A small quadcopter carries its battery and action camera, 0.35 kg in all, on this plate, which also closes the body; in hard flight they press on it with 31 N. Measured from the body's centre, y toward the tail, it rests on eight 5 mm standoffs with M3 threads at x ±15.25 and y -70, ±28.25 and 70.5 mm, and holds two upright camera plates by tabs 5.3 x 2 mm at x ±15.25, y -59.5 and -38.7. Straps 20 mm wide and 1.5 mm thick go around the battery, the flight camera between the uprights looks forward and up to 40° past the nose, antennas leave at the tail, propellers limit the half width to 21 mm, and 10,000 are needed a year.

The load is light and spread over eight supports, so 2 mm carbon sheet is enough. I rout a strip 38 mm wide and 148 mm long, with sixteen rounded triangular windows to save mass.

Two long slots on each side, 39 and 31 mm long and 2 mm wide, let the straps sit where the battery balances. Beside slots and windows at least 17.2 mm of width stays solid. With 31 N midway between the middle standoffs, 56.5 mm apart, the stress is 31 × 56.5 / 4 / 11.5 = 38 MPa, against 600 MPa.

A cut-out 23 mm deep opens the nose above the lens and leaves two horns that reach the front standoffs. The tab slots are 0.1 mm larger than the tabs, drilled out at the corners, and bevelled on the inner face so that the plate drops over four tabs at once. The tail has a notch for antennas and two tie slots.

The model, in CadQuery:

```python
"""Top plate. z = 0 is the outer face, on which the battery lies."""

import cadquery as cq

TOP_T = 2
CAMERA_T = 2
CORNER_R = 0.8  # inside corners, for a 1.5 mm cutter
M3_HOLE = 3.2  # 0.2 of play on the screws
LEAD_IN = 0.3  # chamfer where a tab enters, on the inner face only
STACK = 30.5  # flight controller pattern 30.5 x 30.5, M3
BODY_W = 38
POST_X = STACK / 2
NOSE_ROW, MID_ROW, TAIL_ROW = -70, 28.25, 70.5
POST_ROWS = (NOSE_ROW, -MID_ROW, MID_ROW, TAIL_ROW)
CAMERA_Y = (NOSE_ROW - MID_ROW) / 2
KITES = ((1.6, 4.6, 9.1, 10.2, 3), (17.8, 5.5, 27.1, 28.4, 3), (36.9, 4.2, 43.5, 44.9, 7))
TRIANGLES = (((8.4, 12.5), (8, 23.3), (2.4, 14)), ((7.6, 30.3), (5.9, 40.3), (0.8, 32)))
MID_TRIANGLE = ((8.4, -7.2), (8.4, 7.2), (3.9, 0))
TOP_LATTICE_Y = 6.2
TAIL_Y = 74.1
TAIL_CORNER_R = 3.7
TAIL_WAVE = ((13, TAIL_Y, 4), (10.7, 72.8, 1.2))
TAIL_HORN = (74.9, 2.4)  # y of the corner beside the notch, radius
TAIL_NOTCH_W, TAIL_NOTCH_R = 7.2, 3.5
ANTENNA_TIE, ANTENNA_TIE_AT, ANTENNA_TIE_ANGLE = (4, 1.8), (8.2, 71.5), -18
TOP_NOTCH_Y = 68
TOP_SLOTS = ((POST_X, -15.6, 23.5, 2), (POST_X, 32.3, 63, 2), (5, 52.4, 65.1, 2.8))
HORN_R, HORN_W = BODY_W / 2 - POST_X, 7.4  # round ends beside the camera cut-out
CUTOUT_CROWN = (0, -50.1, 30)
CUTOUT_CORNER = (9.4, -51.4, 3)
TOP_TAB_L = 5.3
TOP_TAB_PITCH = 20.8
TAB_PLAY = 0.1  # along and across each slot
RELIEF_D, RELIEF_INSET = 1.2, 0.2  # drilled at the corners of the tab slots
SIDES = (1, -1)
QUARTERS = ((1, 1), (-1, 1), (-1, -1), (1, -1))
POSTS = [(side * POST_X, y) for y in POST_ROWS for side in SIDES]
TOP_TABS = [(side * POST_X, CAMERA_Y + end * TOP_TAB_PITCH / 2) for side in SIDES for end in SIDES]
TAB_SLOT_W = CAMERA_T + TAB_PLAY


def slot_reliefs(tabs, tab_length):
    reach = (tab_length + TAB_PLAY) / 2 - RELIEF_INSET
    return [(x + sx * TAB_SLOT_W / 2, y + sy * reach) for x, y in tabs for sx, sy in QUARTERS]


def rounded(corners):
    """A face through corners (x, y, radius)."""
    points = [corner[:2] for corner in corners]
    face = cq.Sketch().polygon([*points, points[0]])
    for x, y, radius in corners:
        corner = cq.selectors.NearestToPointSelector((x, y, 0))
        face = face.reset().vertices(corner).fillet(radius)
    return face.reset()


def window(points):
    return rounded([(x, y, CORNER_R) for x, y in points])


def both_sides(half):
    """The corners of a right half, and those of its mirror image."""
    return [*half, *[(-x, y, radius) for x, y, radius in reversed(half) if x]]


def kite(tip, half_width, y, crown, crown_r):
    return rounded(both_sides([(0, tip, CORNER_R), (half_width, y, CORNER_R), (0, crown, crown_r)]))


def lattice():
    """Sixteen windows about the origin."""
    windows = [kite(*sizes) for sizes in KITES]
    windows += [window(points) for points in (*TRIANGLES, MID_TRIANGLE)]
    windows += [window([(-x, y) for x, y in points]) for points in TRIANGLES]
    half = cq.Workplane("XY").placeSketch(*windows).extrude(TOP_T)
    return half.union(half.rotate((0, 0, 0), (0, 0, 1), 180))


def long_plate(nose, notch_y):
    """The strip of the plate: the given nose, and the tail with its antenna notch."""
    tail = [
        (BODY_W / 2, TAIL_Y, TAIL_CORNER_R),
        *TAIL_WAVE,
        (TAIL_NOTCH_W / 2, *TAIL_HORN),
        (TAIL_NOTCH_W / 2, notch_y, TAIL_NOTCH_R),
    ]
    strip = cq.Workplane("XY").placeSketch(rounded(both_sides(nose + tail))).extrude(TOP_T)
    for side in SIDES:
        strip = (
            strip.pushPoints([(side * ANTENNA_TIE_AT[0], ANTENNA_TIE_AT[1])])
            .slot2D(*ANTENNA_TIE, side * ANTENNA_TIE_ANGLE)
            .cutBlind(TOP_T)
        )
    return strip


def tab_lead_ins(tabs, tab_length, z):
    """The bevelled mouths of the tab slots, in the upper face at z."""
    return (
        cq.Workplane("XY", origin=(0, 0, z))
        .pushPoints(tabs)
        .slot2D(tab_length + TAB_PLAY + 2 * LEAD_IN, TAB_SLOT_W + 2 * LEAD_IN, 90)
        .extrude(-2 * LEAD_IN, taper=45)
    )


horn_y = NOSE_ROW - HORN_R
nose = [CUTOUT_CROWN, CUTOUT_CORNER, (BODY_W / 2 - HORN_W, horn_y, HORN_R), (BODY_W / 2, horn_y, HORN_R)]
plate = long_plate(nose, TOP_NOTCH_Y).cut(lattice().translate((0, TOP_LATTICE_Y, 0)))

for x, start, end, width in TOP_SLOTS:
    plate = (
        plate.pushPoints([(side * x, (start + end) / 2) for side in SIDES])
        .slot2D(end - start, width, 90)
        .cutBlind(TOP_T)
    )

tab_slot = cq.Sketch().rect(TAB_SLOT_W, TOP_TAB_L + TAB_PLAY).vertices().fillet(CORNER_R).reset()
plate = plate.pushPoints(TOP_TABS).placeSketch(tab_slot).cutBlind(TOP_T)
plate = plate.pushPoints(slot_reliefs(TOP_TABS, TOP_TAB_L)).circle(RELIEF_D / 2).cutBlind(TOP_T)
# plain: the screws' chamfered tips lead them in
plate = plate.pushPoints(POSTS).circle(M3_HOLE / 2).cutBlind(TOP_T)
plate = plate.cut(tab_lead_ins(TOP_TABS, TOP_TAB_L, TOP_T))

result = plate
```
